This is the upper half of an infrared sensor head on a toy drone, 200,000 a year. Datum in mm: the seam with the lower half is z 0, the drone's centreline x 0, forward is -y.

The lower half's rim is 23.2 wide, from y -5 to 15.3, plus a front hood 24.4 wide reaching y -7. Four 3 mm emitters lie with their axes on the seam: front and rear at x 0, left and right at y 4.6. Their 3.8 flanges reach 3.6 behind the skin. A receiver at (0,4.6) has a 5.2 body from z 4.1 to 5.5 and a 4.4 dome that must look out, its tip at z 10.1. It mustn't see the emitters directly.

A 1.4 x 5 screw goes down into a post at (-6.5,11); a 1.4 hole waits at (6.5,-0.8). The circuit board's top is at z -3.2, with clear spots at (-5.2,1.2) and (5.4,8). Plugging the head in pushes the board up. Handling puts 7 N on the head.

Because the emitters lie on the seam, this half only needs half of each port. The rear and side half-rounds, with collars 5 mm across, come straight out of the mould without slides. The front one has no collar: 1.5 mm out beneath the hood's roof, it would trap the steel between them. There's only a bore in the wall, and the hood reaches 2 mm out and covers the emitter there. Under the hood the wall's face leans 1 degree forward, so that the steel draws down past it; leaning back like the rest of the skin, it would catch by 0.1 mm. This thickens the front wall from 1.1 mm at the seam to 1.3 mm at the roof.

The shell is ABS, 1.05 mm thick and 6.6 mm high. One screw holds it, seated 2 mm above the seam at the bottom of a well, which leaves 3 mm of thread for the post. A 1.3 mm dowel in the other hole stops the half from turning about that screw.

The receiver's dome passes through a 4.5 mm hole. Inside, a collar with a 5.5 mm bore hangs round its body to shade it from the emitters. It reaches down to the seam, z 0. The lowest line that it has to cut runs from the lower edge of the front emitter's flange, at z -1.9, to the far side of the body's underside, and passes the collar's bore at z 0.4. A collar that ended at z 3 would be 2.6 mm short.

Two slim pins reach down to 0.05 mm above the board at the clear spots. When the head is pushed into its socket, they take the thrust and spare the emitters and receiver. Ports of 3.05 mm would leave only 0.025 mm above each emitter, and a plain roof 0.05 mm above the receiver's body, so the emitters would touch before the pins do and the receiver would touch with them. So this half's ports are 3.4 mm across, and the roof inside the collar is sunk by 0.15 mm, which leaves it 0.9 mm thick. Both gaps are 0.2 mm, and the board meets the pins with 0.15 mm to spare.

The model, in build123d:

```python
"""Head top. The seam, z 0 in the brief, lies at z 66.2 here; x and y are the same."""

import math
from build123d import *

COVER_WALL = 1.05
DRAFT = 1.0
PLAY = 0.2  # running clearance of moulded pieces
SMALL_CLEAR = 1.6
HEAD_HALF, HEAD_Y, HEAD_Z, HEAD_R = 11.6, (-5, 15.3), (59.6, 72.8), 3
HEAD_SEAM = sum(HEAD_Z) / 2
HOOD_Y, HOOD_OUT, PORT_Y, PORT_D, PORT_OUT, LED_D = (-7, -4.2), 0.6, 4.6, 5, 1.5, 3
HEAD_POSTS, DOWEL_D = [(-6.5, 11), (6.5, -0.8)], 1.4
DOME_D = 4.4
BOARD_PINS = [(-5.2, 1.2), (5.4, 8)]
TURRET_BOARD_Z, THIN_BOARD = 62.2, 0.8
CUT = Mode.SUBTRACT
ALONG_X = Plane.YZ  # sketches in (y, z), heights along x
ALONG_Y = Plane.XZ  # sketches in (x, z), heights along -y


def tan(degrees):
    return math.tan(math.radians(degrees))


def both(half):
    """The whole outline from its +x half, counter-clockwise."""
    return [*half, *((-p[0], *p[1:]) for p in reversed(half))]


def oblong(x0, x1, y0, y1, r=0):
    return [(x0, y0, r), (x1, y0, r), (x1, y1, r), (x0, y1, r)]


def inset(points, by):
    """A counter-clockwise outline moved inward, with concentric corners."""
    moved = []
    for a, b, c in zip([points[-1], *points], points, [*points[1:], points[0]]):
        u, v = (Vector(*b[:2]) - Vector(*a[:2])).normalized(), (Vector(*c[:2]) - Vector(*b[:2])).normalized()
        shift = Vector(-u.Y - v.Y, u.X + v.X) * (by / (1 + u.dot(v)))
        r = max(b[2] - math.copysign(1, u.cross(v).Z) * by, 0.2) if len(b) > 2 and b[2] else 0
        moved.append((b[0] + shift.X, b[1] + shift.Y, r))
    return moved


def outline(points, height=0, on=Plane.XY):
    """A closed wire through (u, v) or (u, v, corner radius)."""
    corners = []
    for a, b, c in zip([points[-1], *points], points, [*points[1:], points[0]]):
        here = Vector(b[0], b[1], height)
        u, v = (Vector(a[0], a[1], height) - here).normalized(), (Vector(c[0], c[1], height) - here).normalized()
        r, half = b[2] if len(b) > 2 else 0, math.radians(u.get_angle(v)) / 2
        corners.append([here + u * (r / math.tan(half)), here + (u + v).normalized() * (r / math.sin(half) - r), here + v * (r / math.tan(half))] if r else [here])
    corners = [[on.from_local_coords(p) for p in corner] for corner in corners]
    edges = []
    for corner, following in zip(corners, [*corners[1:], corners[0]]):
        if len(corner) > 1:
            edges.append(Edge.make_three_point_arc(*corner))
        if (following[0] - corner[-1]).length > 1e-6:
            edges.append(Edge.make_line(corner[-1], following[0]))
    return Wire(edges)


def stack(levels, on=Plane.XY, ruled=True):
    """A loft through (height, outline) levels."""
    return Solid.make_loft([outline(points, height, on) for height, points in levels], ruled)


def prism(points, start, end, draft=0, on=Plane.XY):
    """An outline extruded from start to end, narrowing by the draft."""
    if draft:
        return stack([(start, points), (end, inset(points, abs(end - start) * tan(draft)))], on)
    return Solid.extrude(Face(outline(points, start, on)), on.z_dir * (end - start))


def block(x0, x1, y0, y1, z0, z1, draft=0):
    return prism(oblong(min(x0, x1), max(x0, x1), min(y0, y1), max(y0, y1)), z0, z1, draft)


def peg(u, v, d, start, end, draft=0, on=Plane.XY):
    """A round boss or hole of diameter d at start, narrowing by the draft."""
    base = Plane(on.from_local_coords((u, v, start)), z_dir=on.z_dir * math.copysign(1, end - start))
    length = abs(end - start)
    return Solid.make_cone(d / 2, d / 2 - length * tan(draft), length, base) if draft else Solid.make_cylinder(d / 2, length, base)


def pair(shape):
    """A feature and its mirror image on the other side."""
    return [shape, shape.mirror(Plane.YZ)]


def head_form(side, w, grow=0.0, span=HEAD_Y):
    """The upper (1) or lower (-1) half of the sensor head, w inside its skin."""
    half, high = HEAD_HALF + grow - w, (HEAD_Z[1] - HEAD_Z[0]) / 2 + grow - w
    section = both([(half, HEAD_SEAM - side * w), (half - 0.12, HEAD_SEAM + side * high, HEAD_R + grow - w)])
    return prism(section, 20, -20, on=ALONG_Y) & prism(oblong(-20, 20, span[0] + w, span[1] - w), HEAD_SEAM - side * w, HEAD_SEAM + side * 10, DRAFT)


def ports(d, inner, outer):
    """Four bores or collars on the head's seam, measured from the skin."""
    return [*pair(peg(PORT_Y, HEAD_SEAM, d, HEAD_HALF + inner, HEAD_HALF + outer, on=ALONG_X)), peg(0, HEAD_SEAM, d, -HEAD_Y[1] - inner, -HEAD_Y[1] - outer, on=ALONG_Y), peg(0, HEAD_SEAM, d, -HEAD_Y[0] + inner, -HEAD_Y[0] + outer, on=ALONG_Y)]


def head_half(side):
    with BuildPart() as half:
        add(head_form(side, 0, HOOD_OUT, HOOD_Y))
        add(head_form(side, COVER_WALL, HOOD_OUT, (HOOD_Y[0] - 3, HEAD_Y[0] + COVER_WALL)), mode=CUT)  # leaves the wall under the hood leaning forward, so that the steel draws
        add(head_form(side, 0))
        add(head_form(side, COVER_WALL), mode=CUT)
        add(ports(PORT_D, -COVER_WALL + 0.2, PORT_OUT)[:3])  # no collar at the front, where the hood would trap the steel
        add(ports(LED_D + 2 * PLAY, -3, 3), mode=CUT)  # clear of the emitters, so that the board meets its pins first
        add(block(-20, 20, -20, 20, HEAD_SEAM, HEAD_SEAM - side * 10), mode=CUT)
    return half.part


top, (screw, dowel) = HEAD_Z[1], HEAD_POSTS
with BuildPart() as head:
    add(head_half(1))
    add([peg(*screw, PORT_D, top - 0.5, top + 0.8), peg(*screw, 4.8, HEAD_SEAM, top - 0.5, -DRAFT)])
    add([peg(*screw, 2.9, HEAD_SEAM + 2, top + 1, -0.5), peg(*screw, SMALL_CLEAR, HEAD_SEAM, top)], mode=CUT)
    add([peg(*dowel, 2.4, HEAD_SEAM, top - 0.5, -DRAFT), peg(*dowel, DOWEL_D - PLAY / 2, HEAD_SEAM, HEAD_SEAM - 2.2), peg(*dowel, DOWEL_D - PLAY / 2, HEAD_SEAM - 2.2, HEAD_SEAM - 2.5, 45)])  # the dowel locates the half that the screw holds
    add(peg(0, PORT_Y, 7.6, HEAD_SEAM, top - 0.5, -DRAFT))  # a collar shades the receiver from the emitters
    add(peg(0, PORT_Y, 5.5, HEAD_SEAM, top - COVER_WALL + 0.15, 0.5), mode=CUT)  # its bore is sunk into the roof, clear of the receiver's body
    add([peg(*pin, 1.4, TURRET_BOARD_Z + THIN_BOARD + 0.05, top - 0.5, -DRAFT) for pin in BOARD_PINS])  # these hold the board down as the turret is plugged in
    add(peg(0, PORT_Y, DOME_D + 0.1, top - 2, top + 1), mode=CUT)

result = head.part
```
